- Closes one end of an air gripper's frame, and turns the opening air from a supply tube back into a hollow piston rod.
- Datum: piston axis on the plate's inner face; y toward the base, z up, mm.
- Three 25 mm guide rods enter 13 deep at (y, z) = (50, ±42) and (-57, 0). Each has an M10 thread in its end.
- The base's end face covers y 73.5 to 105.5, z ±75. It has M10 threads at y 89.5, z ±55, and 8 mm dowels that stand out 7 at z ±40, with their distance true to ±0.04.
- The air tube, 12 mm with its own seal ring, enters 10 deep at (50, 0).
- The piston rod, 11.96 mm and plain, enters 10 deep at (0, 0). It is already centred at its other end.
- Jaw stops strike at (0, ±52) with 1,800 N in all.
- Air at 6 bar. Twenty a year, for either end of the frame.

Rods, tube and dowels all enter this plate, so their seats are bored in one set-up in a milled 6061 plate, 29 mm thick. One dowel hole is round. The other is a slot that points at it and absorbs the ±0.04 mm.

The piston rod mustn't be centred twice. Its hole is 12.4 mm, and an O-ring in a 15.3 mm groove seals it while it floats.

Between rod and tube runs a passage, drilled from the back edge with its centre 17.5 mm behind the inner face. Its 11.8 mm is the tapping size for G1/4, so the same hole takes the closing plug. It leaves 1.1 mm to the floors of the two seats, where 6 mm holes break through anyway.

Screw heads sink 10.5 mm into the outer face. Behind the guide rods' seats that leaves 5.5 mm under each head. The outline is the same above and below the axis, so the plate turns over to fit the other end.

The model, in CadQuery:

```python
"""End plate. Its passage takes the opening air from the air tube to the piston rod, whose end floats in an O-ring."""

import math
import cadquery as cq

LEAD = 0.5  # chamfer at each bore and seat
DOWEL_PLAY, DOWEL_FLOAT = 0.04, 1  # by which the slot for a pair's second dowel is wider and longer than the dowel
DEPTH = 150
BASE_T = 32
BASE_Y = 73.5
BASE_MID, BASE_BACK = BASE_Y + BASE_T / 2, BASE_Y + BASE_T
END_T = 29
END_NOSE = -74
NOSE_CHAMFER = 9
GUIDE_D = 25
GUIDE_SEAT, TUBE_SEAT, END_DOWEL_OUT = 13, 10.5, 7  # an end plate finds the guide rods first, then the tubes, and its dowels last
GUIDES = [(50, 42), (50, -42), (-57, 0)]  # y, z
END_SCREW_Z = 55
END_DOWEL_Z = 40
END_DOWEL = (8, 20)
ROD_D = 12
ROD_ROOM = 12.4
ROD_GROOVE = (15.3, 2.65)
TAIL_GROOVE_AT = 5
TUBE_Y = 50
PASSAGE_X = 17.5
PASSAGE_D = 11.8
G14 = (13.16, 1.337)
SCREW_CLEARANCE, SCREW_HEAD, SCREW_SINK = 11, 17, 10.5  # M10, ISO 4762
POINT = math.tan(math.radians(20))  # a 140 degree drill


def cheek(back, nose):
    """The plate seen along the rods, as corners (y, z)."""
    z, c = DEPTH / 2, NOSE_CHAMFER
    return [(back, z), (nose + c, z), (nose, z - c), (nose, c - z), (nose + c, -z), (back, -z)]


dowel_depth = END_DOWEL_OUT + 1
dowel_r, dowel_drill_r = END_DOWEL[0] / 2, (END_DOWEL[0] - 0.2) / 2

# a reamed hole on the first dowel sets the piece, and a slot on the second only clocks it
dowel_hole = (
    cq.Workplane("XY", origin=(0, BASE_MID, END_DOWEL_Z))
    .polyline([
        (0, 0),
        (0, dowel_r),
        (dowel_depth, dowel_r),
        (dowel_depth, dowel_drill_r),
        (dowel_depth + 1, dowel_drill_r),
        (dowel_depth + 1 + POINT * dowel_drill_r, 0),
    ])
    .close()
    .revolve(360, (0, 0), (1, 0))
)

# the air passage, tapped at its mouth
passage = (
    cq.Workplane("XY", origin=(PASSAGE_X, BASE_BACK, 0))
    .polyline([
        (0, 0),
        (G14[0] / 2, 0),
        (G14[0] / 2, -12),
        (PASSAGE_D / 2, -12),
        (PASSAGE_D / 2, -(BASE_BACK + 4)),
        (0, -(BASE_BACK + 4) - POINT * PASSAGE_D / 2),
    ])
    .close()
    .revolve(360, (0, 0), (0, 1))
)

rod_groove = (
    cq.Workplane("YZ", origin=(TAIL_GROOVE_AT, 0, 0))
    .circle(ROD_GROOVE[0] / 2)
    .extrude(ROD_GROOVE[1] / 2, both=True)
)

# the plate, with the seats and dowel holes in its inner face
part = (
    cq.Workplane("YZ")
    .polyline(cheek(BASE_BACK, END_NOSE))
    .close()
    .extrude(END_T)
    .pushPoints(GUIDES)
    .circle(GUIDE_D / 2)
    .cutBlind(GUIDE_SEAT)
    .pushPoints([(TUBE_Y, 0)])
    .circle(ROD_D / 2)
    .cutBlind(TUBE_SEAT)
    .pushPoints([(0, 0)])
    .circle(ROD_ROOM / 2)
    .cutBlind(TUBE_SEAT)
    .pushPoints([(BASE_MID, -END_DOWEL_Z)])
    .slot2D(END_DOWEL[0] + DOWEL_FLOAT, END_DOWEL[0] + DOWEL_PLAY, 90)
    .cutBlind(dowel_depth)
    .cut(dowel_hole)
)

# every mouth in the inner face has a lead
part = part.faces("<X").edges("%CIRCLE").chamfer(LEAD)

# the passage and its two ways in
part = (
    part.copyWorkplane(cq.Workplane("YZ"))
    .pushPoints([(0, 0), (TUBE_Y, 0)])
    .circle(6 / 2)
    .cutBlind(PASSAGE_X)
    .cut(passage)
    .cut(rod_groove)
)

# sunk screws from the outer face
result = (
    part.copyWorkplane(cq.Workplane("YZ", origin=(END_T, 0, 0)))
    .pushPoints(GUIDES + [(BASE_MID, s * END_SCREW_Z) for s in (1, -1)])
    .cboreHole(SCREW_CLEARANCE, SCREW_HEAD, SCREW_SINK)
)
```
